We need a part to hold the spring of a check valve in a hand grease pump. The valve's bore is 5 mm across and widens to 6 mm at a shoulder, our datum. The 6 mm bore runs 3 mm up from there, then opens to 6.3 mm. A 3 mm cross passage, centred 4.5 mm above the shoulder, must stay open.

Below the datum, a 4 mm ball is pressed onto its seat by a coil spring of 0.3 mm wire, 3.6 mm outside, whose top end must rest level with the shoulder. It presses 1.25 N. Grease flows up past ball and spring, about 0.36 cm³ a stroke at up to 207 bar, and must still get through if the ball closes the coils completely. The part is fitted from above, once, and never removed. 50,000 a year.

The spring's load is tiny, but the part must not creep upward with the flow. I make it a plain bush pressed down onto the shoulder, so that the shoulder sets the spring's length and not the press. It is 6.08 mm across for the 6 mm bore, with a knurl to bite the wall, and 3 mm high, which ends it at the lower edge of the cross passage.

The 2.5 mm hole is smaller than the spring's 3 mm inside, so the end coil has a face to rest on. If the coils close, they shut off the way into that hole. A slot 1.2 mm wide and 1 mm deep across the lower face then leads grease in from around the spring. The edges are rounded 0.3 mm, which starts the bush in its bore.

It is cold headed and pierced in C10C steel, knurled and zinc plated.

The model, in CadQuery:

```python
"""Retainer. A bush, knurled into the valve's bore with its slot toward the ball."""

import cadquery as cq

RETAINER_H = 3
RETAINER_FIT = 6
RETAINER_BORE = 2.5
RETAINER_D = RETAINER_FIT + 0.08
RETAINER_SLOT = (1.2, 1)  # lets grease by even if the ball shuts its spring


wide, deep = RETAINER_SLOT
retainer = (
    cq.Workplane("XY")
    .circle(RETAINER_D / 2)
    .extrude(RETAINER_H)
    .edges("%CIRCLE")
    .fillet(0.3)
    .faces(">Z")
    .workplane()
    .hole(RETAINER_BORE)
    .cut(cq.Workplane("XY").box(2 * RETAINER_D, wide, 2 * deep))
)

result = retainer
```
